Hot wire, 0.51 mm thick, runs in the grooves of a row of spools in a prosthetic forearm. When it cools it can go slack and jump to the next groove. This part prevents that from above.

Origin on the spools' axle at mid-width; x along the axle, y along the arm, z up; mm.

- Spools: 8.8 in radius over their ridges, from x -28.6 to 28.6.
- Rails at both sides: inner faces x ±31, outer faces x ±38. A free notch in each, centred at y 19, is 8.4 wide and open at the top, with its floor at z -4.
- A cover fitted later has ribs at x ±14.4, with their underside at z 10.4, from y -4 to 20. They may hold this part down.
- Thin walls between the wires begin at y -10 and rise above the spools.
- Wire at 90 °C, briefly 130 °C. Forces: a few newtons.
- It lifts out without tools.
- 20 a year.

Heat from the wire and thin walls lead to sintered PA12.

- The roof's underside lies at z 9.1, 0.3 mm above the ridges. That gap is smaller than the 0.51 mm wire, so a slack strand stays in its groove.
- The roof is 1.2 mm thick, thinning to 0.8 mm at both sides, and its top at z 10.3 leaves 0.1 mm under the cover's ribs. They hold it down, so it needs no screws. Even when it lifts by that much, the gap is 0.4 mm.
- It is 30 mm long, from the notch at y 23 across the axle to y -7, and stops 3 mm short of the thin walls.
- Two 8 mm square lugs drop into the notches and fix its place along the arm. Legs, 1.2 mm thick, join them to the roof inside the rails with 0.3 mm of play.
- The lugs are cored from inside to 1.2 mm walls, which saves mass and lets the powder out.

The model, in CadQuery:

```python
"""Spool cap."""

import cadquery as cq

BODY_HALF = 38
PLAY = 0.3
RAIL_TOP = 15
RAIL_WIDTH = 7
NOTCH = 8.4
SPOOL_D = 17.6
SPOOL_END = 8
SPOOL_Z = RAIL_TOP - NOTCH + 4
CAP_LENGTH, CAP_LEG, CAP_TOP, CAP_FLAT, CAP_EDGE, CAP_LEG_THICK, CAP_FOOT = 30, 12, 20.9, 24, 0.8, 1.2, 2
GUARD_GAP = 0.3
CAP_UNDER = SPOOL_Z + SPOOL_D / 2 + GUARD_GAP

SIDES = (-1, 1)


def make_spool_cap():
    """Its lugs lie in the notches next to the spools, at y 0, and its roof reaches over the spools toward -y.
    The origin here is not on the spools' axle, but 19 mm from it toward +y and 10.6 mm below it."""
    half, front, core = BODY_HALF - RAIL_WIDTH - PLAY, SPOOL_END / 2, SPOOL_END / 2 - CAP_LEG_THICK
    roof = (
        cq.Workplane("XZ", origin=(0, front, 0))
        .polyline([
            (-half, CAP_UNDER),
            (half, CAP_UNDER),
            (half, CAP_UNDER + CAP_EDGE),
            (CAP_FLAT, CAP_TOP),
            (-CAP_FLAT, CAP_TOP),
            (-half, CAP_UNDER + CAP_EDGE),
        ])
        .close()
        .extrude(CAP_LENGTH)
    )
    legs = (
        cq.Workplane("XY", origin=(0, 0, CAP_FOOT))
        .pushPoints([(side * (half - CAP_LEG_THICK / 2), front - CAP_LEG / 2) for side in SIDES])
        .rect(CAP_LEG_THICK, CAP_LEG)
        .extrude(CAP_UNDER - CAP_FOOT)
    )
    lugs = (
        cq.Workplane("XY", origin=(0, 0, SPOOL_Z))
        .pushPoints([(side * (half + BODY_HALF) / 2, 0) for side in SIDES])
        .box(BODY_HALF - half, SPOOL_END, SPOOL_END)
    )
    # the lug is cored from inside
    cores = cq.Workplane("XY", origin=(0, 0, SPOOL_Z)).box(2 * (BODY_HALF - CAP_LEG_THICK), 2 * core, 2 * core)
    return roof.union(legs).union(lugs).cut(cores)


result = make_spool_cap()
```
